Between a lift's slide plate and the flat foot of a mast there is a gap of 40 mm that must be bridged stiffly. The mast's flat is 55 mm wide, with fins beside it that leave 52 mm of room. Measured up from the mast's lower end, four M6 bolts cross the gap at 28 and 108 mm, 11 mm to each side of the middle; two 6 mm dowels cross it on the middle line at 10 and 96 mm. The slide plate ends at 123 mm. The mast and its head weigh 135 N, and on a ramp or in a hard stop they bend the joint with up to 40 N m. It works indoors, with some peroxide vapour, and 300 are made a year.

The piece only has to carry clamping force across 40 mm, and a stock square tube does that with two saw cuts and a few drilled holes. I choose 40 x 40 x 4 mm in 6063-T6, 123 mm long, so it backs the joint up to the slide plate's top edge.

The bolts are 80 mm apart in height. Bending of 40 N m adds 40 / 0.08 = 500 N, or 250 N to each bolt of a pair. The tube must not give under the preload that covers this. Its side walls start 16 mm from the middle, and the edge of each 6.6 mm bolt hole lies 1.7 mm inside them. The clamping force therefore has only a short way to the side walls and bends the faces little.

The dowel holes are 6 mm through both walls, on the middle line. The dowels keep the mast upright, so the bolt holes can have clearance. At 40 mm wide, the tube stays 6 mm clear of the fins on each side.

The model, in CadQuery:

```python
"""Mast spacer.

Drawn where it stands in the machine: the mast's lower end is at z = 412, its flat at x = 48 and the slide plate at x = 88.
"""

import cadquery as cq

RAIL_X = 126
RAIL_H = 28
SLIDE_Z = (410, 535)
SLIDE_T = 10
SLIDE_X = RAIL_X - RAIL_H - SLIDE_T
MAST_BOLTS = [(y, z) for y in (-11, 11) for z in (440, 520)]
MAST_DOWELS, DOWEL = [(0, 422), (0, 508)], (6, 55)  # in reamed holes, they keep the mast upright
SPINE_FLAT = 48
SPINE_Z = 412
CLEARANCE = {3: 3.4, 4: 4.5, 5: 5.5, 6: 6.6, 8: 9}

SPACER_BOX = (SLIDE_X - SPINE_FLAT, 4)  # square tube: side, wall

side, wall = SPACER_BOX
spacer = (
    cq.Workplane("XY", origin=(SPINE_FLAT + side / 2, 0, SPINE_Z))
    .rect(side, side)
    .rect(side - 2 * wall, side - 2 * wall)
    .extrude(SLIDE_Z[1] - SPINE_Z)
    .copyWorkplane(cq.Workplane("YZ", origin=(SLIDE_X, 0, 0)))
    .pushPoints(MAST_BOLTS)
    .hole(CLEARANCE[6])
    .pushPoints(MAST_DOWELS)
    .hole(DOWEL[0])
)

result = spacer
```
